Datum for this one is the machined top face of the motor's rotating bell, on the axis; heights are from there.

The shaft ties the bell to its bearings in a drone's lift motor. The bell has a 20 mm bore, 25 mm deep. Directly below sit two 6004 bearings (20 bore, 12 wide), from −25 to −37 and from −61 to −73, with a spacer between. A thin M16 × 1.5 nut, 8 mm thick, clamps the stack from below and is secured with threadlocker. Fixed metal begins at −84.

On top of the bell goes the propeller hub, with a 28 mm pilot bore 30 mm deep. The shaft must centre it. Screws between hub and bell carry the torque.

The rotor pulls up with 585 N at 1,850 rpm. Air is wet and full of fertiliser. 12,000 a year.

The lift passes from bell to bearings through this part, so it gets a head on top of the bell and a nut below the bearings. The head is 27.94 mm across and 6 high, and serves as the hub's pilot too.

Below it the shaft is 20.04 mm for the bell, a press fit of 0.04, then 19.984 for the bearings. They should slide on without being forced, but their bores run from 19.99 to 20.00, so a seat of 20.00 could be 0.01 too big for them. Its limits are therefore 19.977 and 19.990, which leaves between 0 and 0.023 of play. The nut clamps the inner rings, so they still turn with the shaft. It ends in M16 × 1.5, at −83, just clear of the metal below. The thread relief lies inside the lower bearing, so the nut reaches the ring before it runs out of thread.

At the relief, 13.6 mm outside and 8 inside, 585 N makes only 6 MPa. The bearings set the size, not the load. The 8 mm bore saves 36 g.

It is turned from stainless 303, which cuts freely, and passivated. Seats and thread are cut in one chucking, so they run true to each other.

CAD program (OpenSCAD, mm):

```openscad
// Motor shaft. Pressed through the bell; its head takes the lift and centres the hub.
//
// z points up, and the bell's top face lies at z = 113 (HUB_Z).

$fn = 96;

MOUNT_TOP = 40;
BEARING_IN = 20;
BEARING_W = 12;
SPACER_L = 24;
LIP_Z = MOUNT_TOP + 2 * BEARING_W + SPACER_L;
HUB_Z = 113;
HUB_PILOT = 28;
SHAFT_END = 30;
SHAFT_HEAD = 6;
SHAFT_THREAD = 16;

SHAFT_BORE = 8;
SHAFT_RELIEF = [13.6, MOUNT_TOP + 0.5, MOUNT_TOP + 3.5];  // diameter, low, high
SHAFT_SEAT = BEARING_IN - 0.016;  // limits 19.977 and 19.990, so that the bearings slide on
SHAFT_PROFILE = [
    [SHAFT_THREAD / 2 - 1, SHAFT_END],
    [SHAFT_THREAD / 2, SHAFT_END + 1],
    [SHAFT_THREAD / 2, SHAFT_RELIEF[2]],
    [SHAFT_SEAT / 2 - 0.5, SHAFT_RELIEF[2]],
    [SHAFT_SEAT / 2, SHAFT_RELIEF[2] + 0.5],
    [SHAFT_SEAT / 2, LIP_Z + 1],
    [BEARING_IN / 2 + 0.02, LIP_Z + 2],
    [BEARING_IN / 2 + 0.02, HUB_Z],
    [HUB_PILOT / 2 - 0.03, HUB_Z],
    [HUB_PILOT / 2 - 0.03, HUB_Z + SHAFT_HEAD]
];

// Half section of a ring, as (radius, z).
module ring_section(inner, outer, low, high) {
    translate([inner / 2, low])
        square([(outer - inner) / 2, high - low]);
}

module shaft() {
    rotate_extrude()
        difference() {
            polygon(concat(
                [[SHAFT_BORE / 2, SHAFT_END]],
                SHAFT_PROFILE,
                [[SHAFT_BORE / 2, HUB_Z + SHAFT_HEAD]]
            ));
            ring_section(SHAFT_RELIEF[0], SHAFT_THREAD + 1, SHAFT_RELIEF[1], SHAFT_RELIEF[2]);
        }
}

shaft();
```
